Middle third of a servo's case, carrying motor, greased gears and angle sensor. In mm; z from the servo's underside, x and y from its middle.
- Outline 32 x 17, R1.6, z 9.1 to 19.1. The cover's lip enters 0.6, set in 0.5. The top's room is 30.2 x 15.2. Screws of 1.6 pass at (±14.2, ±6.7).
- Motor: x -8.65, can 12, 10 over flats, nose 4 x 0.7, face at z 17. Pinion 2.94 across, to z 19.2.
- Gear 1: x -1.3, 12.84 across, z 18.25 to 19.05, fitted after the motor. Pin 1.5, lower end z 14.65.
- Gear 2: above the motor, bore 6.1 from z 19.4 to 23. Pin 1.2, lower end z 20.95.
- Output bearing: x 7.8, bore 5, z 19.4 to 21.4, 140 N sideways.
- Potentiometer below it: body 10 x 4.2, shaft 3, face at z 17. A tab on that face, 1.4 x 1 and 0.8 high, at y -4.2. Its screw, 1.6 x 4, enters from below at (3.62, 4.98).
- Board: top at z 10.8, x -3.45 to 13.65.
- Lead: its strain relief, 5 wide, sits at y 0 in a notch in the cover's wall at the +x end. The notch is open at the seam, z 9.1, and this part closes it.
- 50,000 a year.

One piece has to align three gear axes, and 50,000 a year pays for a mould, so I mould it in PA6-GF30 with 0.9 mm walls.

A 1 mm deck at z 17 to 18 separates gears from motor. Gear 2's pin stands right over the motor pinion, so a 5.8 mm hood bridges the pinion and holds the pin. Gear 1 enters from the side through a 14 mm gap in the upper lip, raised 1 mm, and passes 0.1 mm under the hood's ceiling. The hood's window continues down through the deck, so the lower core forms it without a slide.

The bearing sits on a hollow spigot that lets the potentiometer's shaft through. Three feet carry its inner ring, because a full collar would touch gear 1.

Crush ribs grip the pins and the potentiometer, so these seats need no reaming. Ribs below pilot the motor, and ledges stop the board. Both seams have locating lips or laps with 0.05 mm of play.

CAD program (CadQuery, mm):

```python
"""Middle case."""

import math
import cadquery as cq

LENGTH = 32
WIDTH = 17
CORNER_R = 1.6
LOWER_SEAM = 9.1
UPPER_SEAM = 19.1
SEAM_BREAK = 0.15
WALL = 0.9
DECK_TOP = 18  # the gear deck is sunk, and its rim pilots wheel 1
DECK = 1
DRAFT = 0.5
SHUT_OFF_DRAFT = 3
ROOM_R = 0.4
FLOOR_R = 0.25
LEAD_IN = 0.3
SMALL_LEAD_IN = 0.15
FIT = 0.05  # play a side between mouldings
SEAT_PLAY = 0.01  # on the diameter of a moulded seat that centres a part
CRUSH = 0.045  # ribs stand so far into a pressed part, and grip it even where its seat comes out large
CRUSH_RIBS, CRUSH_RIB_R = 6, 0.4  # round the potentiometer
PIN_RIBS, PIN_RIB_R = 3, 0.2  # round the gear pins
STAND_OFF = 0.2  # room over the motor's nose, so that the motor's face bears on the deck
LAP_W = 0.45  # half lap at the lower seam
LAP_H = 0.6
LIP_W = 0.8  # lip on the deck's rim
LIP_H = 0.7
LIP_GAP = 14  # gear 1 slides in through it
RIB = 1
PIN_BOSS_D = 3.4
OUTPUT_X = 7.8
CENTRE_X = -1.3
MOTOR_PINION = dict(module=0.3, teeth=7, shift=0.6, topped=0.2)
WHEEL_1 = dict(module=0.3, teeth=42, shift=-0.6, topped=0)
FACE_1 = 0.8
GEAR_GAP = 0.25  # from wheel 1's teeth to the edge of the hood's window
WHEEL_1_GAP = 0.35  # over wheel 1, which rocks most on its short bore
THRUST_H = 0.25  # lifts gear 1 off the deck
END_PLAY = 0.15  # of each shaft between deck and roof
STUB_1_D = 3
CENTRE_PIN_D, CENTRE_PIN_L = 1.5, 13.8  # DIN 5402 needle roller, pressed into blind seats in deck and roof
HOOD_PIN_D, HOOD_PIN_L = 1.2, 7.5  # needle roller, pressed into hood and roof
PIN_TOP = 28.45
BEARING_BORE = 5
BEARING_W = 2
INNER_RING_D = 5.8
RING_RELIEF = 0.1  # twice this carries the shaft's hole out past the top of the spigot
MOTOR_D = 12
MOTOR_FLATS = 10
MOTOR_NOSE_D, MOTOR_NOSE_H = 4, 0.7
MOTOR_RIB_PITCH = 4
HOOD_D = 5.8
HOOD_NECK_D = 3.4
HOOD_TOP = 23
HOOD_ROOM_D = 3.6
POT_D, POT_H = 10, 4.2
POT_SHAFT_D = 3
POT_TAB = (1.4, 1, 0.8)
POT_TAB_Y = -4.2
POT_RIB_H = 3
POT_SCREW_R, POT_SCREW_ANGLE = 6.5, 130
SCREW_INSET = 1.8
SCREW_PILOT_D = 1.3
SCREW_HOLE_D = 1.9
POT_PILOT_L = 4.4
BOARD_Z, BOARD_T = 10, 0.8
BOARD_REST_X = (-2.9, 10.5)
BOARD_REST_W = 1.1
RELIEF_NECK = (5, 3)


def pitch_d(gear):
    return gear["module"] * gear["teeth"]


def tip_d(gear):
    return gear["module"] * (gear["teeth"] + 2 + 2 * gear["shift"] - 2 * gear["topped"])


MOTOR_X = CENTRE_X - (pitch_d(MOTOR_PINION) + pitch_d(WHEEL_1)) / 2
DECK_UNDER = DECK_TOP - DECK
WHEEL_1_Z = DECK_TOP + THRUST_H
WHEEL_2_Z = WHEEL_1_Z + FACE_1 + WHEEL_1_GAP
LOWER_BEARING_Z = WHEEL_2_Z
SLOT_Z = LOWER_BEARING_Z + BEARING_W + 2 * RING_RELIEF
MOTOR_PINION_TOP = WHEEL_1_Z + FACE_1 + END_PLAY
GEAR_1_DROP = MOTOR_PINION_TOP + FIT - WHEEL_1_Z  # gear 1 slides in over the rim and the motor pinion, then drops into mesh
HOOD_CEILING = WHEEL_1_Z + FACE_1 + GEAR_1_DROP + 2 * FIT
BOARD_TOP = BOARD_Z + BOARD_T
ROOM_L, ROOM_W = LENGTH - 2 * WALL, WIDTH - 2 * WALL
SCREW_PITCHES = (LENGTH - 2 * SCREW_INSET, WIDTH - 2 * SCREW_INSET)
POT_SCREW_AT = (
    OUTPUT_X + POT_SCREW_R * math.cos(math.radians(POT_SCREW_ANGLE)),
    POT_SCREW_R * math.sin(math.radians(POT_SCREW_ANGLE)),
)


def level(z, x=0, y=0):
    return cq.Workplane("XY", origin=(x, y, z))


def from_below(x, y, z):
    """Where a hole that goes upward starts."""
    return cq.Workplane(cq.Plane((x, y, z), (1, 0, 0), (0, 0, -1)))


def drafted(plan, start, end, angle=DRAFT, end_r=0):
    """A plan extruded from one height to another, its sides leaning in by the draft and its far edges rounded."""
    prism = cq.Workplane("XY").placeSketch(plan).extrude(end - start, taper=angle).translate((0, 0, start))
    if end_r:
        prism = prism.edges(">Z" if end > start else "<Z").fillet(end_r)
    return prism


def disc(x, y, d):
    return cq.Sketch().push([(x, y)]).circle(d / 2)


def pin_seat(x, z, d, depth):
    """The room of a seat for a pressed pin, from its mouth downward: crush ribs and a lead-in."""
    ribs = (
        level(z, x)
        .polarArray(d / 2 - CRUSH + PIN_RIB_R, 180 / PIN_RIBS, 360, PIN_RIBS)
        .circle(PIN_RIB_R)
        .extrude(-depth)
    )
    lead_in = cq.Solid.makeCone(
        d / 2 + SMALL_LEAD_IN, d / 2 - SMALL_LEAD_IN, 2 * SMALL_LEAD_IN, cq.Vector(x, 0, z), cq.Vector(0, 0, -1)
    )
    return level(z, x).circle((d + SEAT_PLAY) / 2).extrude(-depth).cut(ribs).union(cq.Workplane(obj=lead_in))


def case_plan(inset=0):
    return cq.Sketch().rect(LENGTH - 2 * inset, WIDTH - 2 * inset).vertices().fillet(CORNER_R - inset).reset()


def room_plan(length, width):
    """A room inside the walls, less a screw column in each corner."""
    return (
        cq.Sketch()
        .rect(length, WIDTH - 4 * SCREW_INSET)
        .rect(LENGTH - 4 * SCREW_INSET, width)
        .clean()
        .vertices("not (>X or <X or >Y or <Y)")
        .fillet(SCREW_INSET)
        .reset()
    )


def middle_case_skin():
    """The middle case as the half of the mould on the gear side leaves it."""
    skin = (
        drafted(case_plan(), LOWER_SEAM, UPPER_SEAM)
        .edges("<Z").chamfer(SEAM_BREAK)
        .edges(">Z").chamfer(SEAM_BREAK / 2)
    )
    well = room_plan(ROOM_L - 2 * (FIT + LIP_W), ROOM_W - 2 * (FIT + LIP_W))
    skin = skin.cut(drafted(well, UPPER_SEAM, DECK_TOP))

    # lips that locate the top case between its walls and its screw columns
    end_lip = (
        level(UPPER_SEAM, ROOM_L / 2 - FIT - LIP_W / 2)
        .rect(LIP_W, WIDTH - 4 * SCREW_INSET - 2 * RIB)
        .extrude(LIP_H)
        .edges("|Z").fillet(SMALL_LEAD_IN)
    )
    lips = (
        level(UPPER_SEAM)
        .rarray(1, ROOM_W - 2 * FIT - LIP_W, 1, 2)
        .rect(LENGTH - 4 * SCREW_INSET - 2 * FIT, LIP_W)
        .extrude(LIP_H)
        .edges("|Z").fillet(ROOM_R - FIT)
        .union(end_lip)
        .cut(level(UPPER_SEAM, CENTRE_X, -WIDTH / 2).rect(LIP_GAP, WIDTH).extrude(LIP_H))
        .edges(">Z").chamfer(SMALL_LEAD_IN * 2 / 3)
    )
    skin = skin.union(lips)

    # spigot of the lower bearing, whose inner ring stands on three feet, clear of wheel 1
    feet = level(DECK_TOP, OUTPUT_X).circle(INNER_RING_D / 2).extrude(LOWER_BEARING_Z - DECK_TOP)
    foot = (
        level(DECK_TOP)
        .center(INNER_RING_D / 4, 0)
        .rect(INNER_RING_D / 2, 2 * RIB)
        .extrude(LOWER_BEARING_Z - DECK_TOP)
    )
    star = foot
    for angle in (120, 240):
        star = star.union(foot.rotate((0, 0, 0), (0, 0, 1), angle))
    feet = feet.intersect(star.translate((OUTPUT_X, 0, 0)))
    spigot = (
        level(DECK_TOP, OUTPUT_X)
        .circle((BEARING_BORE - SEAT_PLAY) / 2)
        .extrude(LOWER_BEARING_Z + BEARING_W - DECK_TOP)
        .edges(">Z").chamfer(LEAD_IN)
    )
    skin = skin.union(feet).union(spigot)

    # hood over the motor pinion, which carries the pin of gear 2
    skin = (
        skin
        .union(drafted(disc(MOTOR_X, 0, HOOD_D), DECK_TOP, HOOD_CEILING + WALL, SHUT_OFF_DRAFT))
        .union(drafted(disc(MOTOR_X, 0, HOOD_NECK_D), HOOD_CEILING + WALL, HOOD_TOP))
        .cut(pin_seat(MOTOR_X, HOOD_TOP, HOOD_PIN_D, HOOD_TOP - PIN_TOP + HOOD_PIN_L))
    )

    # thrust face and seat of the centre pin
    return (
        skin
        .union(level(DECK_TOP, CENTRE_X).circle(STUB_1_D / 2).extrude(THRUST_H))
        .cut(pin_seat(CENTRE_X, WHEEL_1_Z, CENTRE_PIN_D, WHEEL_1_Z - PIN_TOP + CENTRE_PIN_L))
    )


rim = LOWER_SEAM + LAP_H
motor_face = MOTOR_FLATS / 2 + FIT
middle = middle_case_skin()

# half lap, but a full wall over the strain relief
spread = LAP_H * math.tan(math.radians(DRAFT))
full_wall = (
    cq.Sketch()
    .push([(ROOM_L / 2 + FIT + WALL / 2, 0)])
    .rect(WALL + 2 * spread, RELIEF_NECK[0] - 2 * FIT + 2 * spread)
)
lap = drafted(case_plan(LAP_W), LOWER_SEAM, rim).cut(drafted(full_wall, rim, LOWER_SEAM))
middle = middle.cut(lap)

room = drafted(
    room_plan(ROOM_L, ROOM_W).vertices(">X or <X or >Y or <Y").fillet(ROOM_R).reset(),
    rim,
    DECK_UNDER,
    end_r=FLOOR_R,
)

# partition, ribs that pilot the motor, and ledges for the board
motor_rib_y = (MOTOR_D + 2 * FIT + MOTOR_D / 2) / 2
ribs = (
    cq.Sketch()
    .push([(MOTOR_X + motor_face + RIB / 2, 0)])
    .rect(RIB, WIDTH)
    .reset()
    .push([(MOTOR_X - motor_face - MOTOR_D / 4, side * MOTOR_RIB_PITCH / 2) for side in (1, -1)])
    .rect(MOTOR_D / 2, RIB)
    .reset()
    .push([(MOTOR_X, side * motor_rib_y) for side in (1, -1)])
    .rect(RIB, MOTOR_D / 2)
    .reset()
    .push([(BOARD_REST_X[1], side * ROOM_W / 2) for side in (1, -1)])
    .rect(RIB, 2 * BOARD_REST_W)
    .reset()
)
room = room.cut(drafted(ribs, DECK_UNDER, BOARD_TOP))

# bosses: centre pin, potentiometer's ring and its screw
pot_lead_in = cq.Solid.makeCone(
    POT_D / 2 + SMALL_LEAD_IN + FIT, POT_D / 2, SMALL_LEAD_IN + FIT, cq.Vector(OUTPUT_X, 0, DECK_UNDER - POT_H)
)
room = (
    room
    .cut(drafted(disc(CENTRE_X, 0, PIN_BOSS_D), DECK_UNDER, PIN_TOP - CENTRE_PIN_L - WALL))
    .cut(drafted(disc(OUTPUT_X, 0, POT_D + 2 * FIT + 2 * WALL), DECK_UNDER, DECK_UNDER - POT_H))
    .cut(drafted(disc(*POT_SCREW_AT, SCREW_PILOT_D + 2 * WALL), DECK_UNDER, DECK_UNDER - POT_H))
    .union(drafted(disc(OUTPUT_X, 0, POT_D + 3 * FIT), DECK_UNDER - POT_H, DECK_UNDER))
    .union(cq.Workplane(obj=pot_lead_in))
)

# crush ribs that centre the potentiometer and grip it all round
grip_r = POT_D / 2 - CRUSH + CRUSH_RIB_R
grip_angles = [2 * math.pi * i / CRUSH_RIBS for i in range(CRUSH_RIBS)]
grips = (
    cq.Sketch()
    .push([(OUTPUT_X + grip_r * math.cos(a), grip_r * math.sin(a)) for a in grip_angles])
    .circle(CRUSH_RIB_R)
)
room = room.cut(drafted(grips, DECK_UNDER, DECK_UNDER - POT_RIB_H, end_r=LEAD_IN))
middle = middle.cut(room)

# potentiometer: lead-in, shaft, tab and screw
shaft_hole_d = POT_SHAFT_D + 4 * FIT
middle = (
    middle
    .copyWorkplane(from_below(OUTPUT_X, 0, DECK_UNDER))
    .cskHole(shaft_hole_d, shaft_hole_d + 2 * LEAD_IN, 90, SLOT_Z - DECK_UNDER)
    .cut(level(DECK_UNDER, OUTPUT_X, POT_TAB_Y).rect(POT_TAB[0] + 2 * FIT, POT_TAB[1] + 2 * FIT).extrude(DECK))
    .copyWorkplane(from_below(*POT_SCREW_AT, DECK_UNDER - POT_H))
    .cskHole(SCREW_PILOT_D, SCREW_PILOT_D + 2 * SMALL_LEAD_IN, 90, POT_PILOT_L)
)

# motor: pilot for its nose, room for its pinion, and the window toward gear 1
window_x = CENTRE_X - tip_d(WHEEL_1) / 2 - GEAR_GAP
window = (
    level(DECK_UNDER, MOTOR_X)
    .circle(HOOD_D / 2)
    .extrude(HOOD_CEILING - DECK_UNDER)
    .intersect(
        level(DECK_UNDER, window_x + HOOD_D / 2).rect(HOOD_D, 2 * HOOD_D).extrude(HOOD_CEILING - DECK_UNDER)
    )
)
middle = (
    middle
    .copyWorkplane(from_below(MOTOR_X, 0, DECK_UNDER))
    .cskHole(MOTOR_NOSE_D + SEAT_PLAY, MOTOR_NOSE_D + 2 * LEAD_IN, 90, MOTOR_NOSE_H + STAND_OFF)
    .cut(level(DECK_UNDER, MOTOR_X).circle(HOOD_ROOM_D / 2).extrude(HOOD_CEILING - DECK_UNDER))
    .cut(window)
)

for x in (-SCREW_PITCHES[0] / 2, SCREW_PITCHES[0] / 2):
    for y in (-SCREW_PITCHES[1] / 2, SCREW_PITCHES[1] / 2):
        middle = middle.cut(drafted(disc(x, y, SCREW_HOLE_D), rim, UPPER_SEAM))

result = middle
```
